One mini servo works the bow planes of our submarine, and needs a holder that comes out of the hull with it.

Take the servo's output axis as datum, at the upper face of its lugs; the output points down. The body is 12 mm wide and reaches from 6 mm ahead of the axis to 17 mm behind it. The lugs take 2.2 mm tapping screws 8.5 mm ahead and 19.5 mm behind. The lead leaves the front of the body 15.5 mm above the lugs and can't be unplugged from the servo.

A bracket on the hull has its flat face 20 mm ahead of the axis. In that face is a notch 10.4 mm wide, 2 deep and 10.2 high, starting at lug level. An M3 screw comes through the bracket 5 mm above lug level.

The pushrod pulls or pushes with up to 25 N along the boat, 14 mm to one side and 8 mm below lug level. It is dry in there, and we need one.

The lead decides the form. A closed frame would have to be threaded over it, so I leave one side open: the servo slides in sideways with its lead on, and its two screwed lugs bridge the opening.

I print it in PLA, lying flat. The frame is the same section through its whole 12 mm height, so it needs no supports, and at 12 mm it stays below the lead at 15.5.

The pocket is 23.4 mm long for the 23 mm body, with chamfered corners at its mouth. A spine 4.3 mm thick closes the far side. The holes for the lug screws are 1.85 mm, so that the 2.2 mm screws cut their own thread.

A single M3 screw would let the holder turn about it, so a tongue 10 mm wide and 2 deep stands in the bracket's notch. The pushrod pulls 14 mm to the side of the screw and 13 mm below it, and the flat front bears on the bracket against both: at worst 25 + 25 × 14/8.5 + 25 × 13/7 = 113 N in the screw. A 4 mm hole, 8 deep, takes the M3 insert in the middle of the tongue.

The part in build123d (millimetres):

```python
"""Servo cradle."""

from build123d import *

AFT = (0, 1, 0)
CUT = Mode.SUBTRACT
FACE = (Align.CENTER, Align.MIN, Align.MIN)
PUSH_FIT = 0.2
LEAD_IN = 0.5
SERVO_WIDTH = 12
SERVO_FRONT = -6
SERVO_LENGTH = 23
SERVO_LUGS = (-8.5, 19.5)
CRADLE_WIDTH, CRADLE_SPINE, CRADLE_HEIGHT, CRADLE_FRONT, CRADLE_BACK = 17, 2, 12, -20, 25
TONGUE = (10, 2, 10)
CRADLE_SCREW_Z = 5


def disc(d, centre, way):
    with BuildSketch(Plane(centre, z_dir=way)) as sketch:
        Circle(d / 2)
    return sketch.sketch


def cradle_frame(front, back):
    """Open toward -x: the servo slides in from the side with its lead on, and its lugs close the frame."""
    side, low, high = -CRADLE_WIDTH / 2, SERVO_FRONT - PUSH_FIT, SERVO_FRONT + SERVO_LENGTH + PUSH_FIT
    floor = SERVO_WIDTH / 2 + PUSH_FIT
    with BuildPart() as part:
        with BuildSketch():
            with Locations((side, front)):
                Rectangle(CRADLE_WIDTH + CRADLE_SPINE, back - front, align=Align.MIN)
            Polygon((side, low - 1), (side + 1, low), (floor, low), (floor, high), (side + 1, high), (side, high + 1), align=None, mode=CUT)
            with Locations(*[(0, y) for y in SERVO_LUGS]):
                Circle(1.85 / 2, mode=CUT)
        extrude(amount=CRADLE_HEIGHT)
    return part.part


with BuildPart() as part:
    add(cradle_frame(CRADLE_FRONT, CRADLE_BACK))
    with Locations((0, CRADLE_FRONT - TONGUE[1], 0)):
        Box(*TONGUE, align=FACE)
    chamfer(part.faces().sort_by(Axis.Y)[0].edges().filter_by(Axis.Z), LEAD_IN)
    extrude(disc(4, (0, CRADLE_FRONT - TONGUE[1], CRADLE_SCREW_Z), AFT), 8, mode=CUT)

result = part.part
```
